About 3 million of these sheets a year close the magnetic path round the teeth of a servo motor's stator. They are stacked to 35 mm and pressed over the teeth once the coils are on. Sizes are from the shaft's axis.

- Twelve teeth, 30 degrees apart with the first at 15 degrees, 6.40 mm wide, end at 33.32 mm. No air gap may remain there.
- Between the teeth, coils with flat outer faces reach 32.45 mm.
- An aluminium housing with a bore of 73.00 mm is heated and dropped over the stack. It must still grip at 100 C, and may not be overstressed at -20 C.
- Fixtures need a mark to align the sheets and to turn the stator to its place in the housing.
- Each tooth delivers 0.32 mWb at 250 Hz, which divides to both sides.

Half a tooth's flux, 0.16 mWb, runs through the ring at 250 Hz. That calls for thin, low-loss sheet: M270-35A at 0.35 mm, stamped and phosphated.

The window is a twelve-sided polygon with its flats at 32.5 mm, just clear of the coils. Apart from the index mark, the back is thinnest at the polygon's corners, 2.9 mm, where the flux density is 0.16 mWb / (2.9 × 35 mm²) = 1.6 T.

Each tooth enters a pocket 0.8 mm deep and 6.44 mm wide. The pocket's floor is 0.02 mm short of the tooth's end, so the joint closes under pressure, and 0.02 mm of play a side lets the yoke slide on.

The outside is 73.07 mm. At 100 C the aluminium has grown about 0.055 mm more than the steel, and 0.015 mm of interference is left. The index mark is a half-round notch of 1 mm radius behind a tooth, where the flux divides and the steel can be spared.

The model, in CadQuery:

```python
"""Yoke lamination."""

from math import cos, radians, sin
import cadquery as cq

STATOR_SHEET = 0.35
STATOR_D = 73
INDEX_NOTCH = 2
SHRINK_FIT = 0.07  # 100 MPa in the housing's thin walls at -20 C; 0.015 is left at 100 C
SLOTS = 12
TOOTH_W = 6.4
SLOT_BOTTOM = 32.5
TOOTH_KEY = 0.8
TOOTH_PLAY = 0.02
HALF_PITCH = 180 / SLOTS
PUNCH_R = 0.25


def polar(diameter, angle):
    return diameter / 2 * cos(radians(angle)), diameter / 2 * sin(radians(angle))


INDEX_AT = polar(STATOR_D, 180 + HALF_PITCH)  # fixtures clock the sheets, and the stator in the housing, by this notch

keys = (
    cq.Workplane("XY")
    .polarArray(SLOT_BOTTOM, HALF_PITCH, 360, SLOTS)
    .rect(2 * TOOTH_KEY, TOOTH_W + 2 * TOOTH_PLAY)
    .extrude(STATOR_SHEET)
)
window = (
    cq.Workplane("XY")
    .polygon(SLOTS, 2 * SLOT_BOTTOM / cos(radians(HALF_PITCH)))
    .extrude(STATOR_SHEET)
    .union(keys)
    .edges("|Z")
    .fillet(PUNCH_R)
)

lamination = (
    cq.Workplane("XY")
    .circle((STATOR_D + SHRINK_FIT) / 2)
    .extrude(STATOR_SHEET)
    .cut(window)
    .faces(">Z")
    .workplane(origin=(0, 0, 0))
    .pushPoints([INDEX_AT])
    .hole(INDEX_NOTCH)
)

result = lamination
```
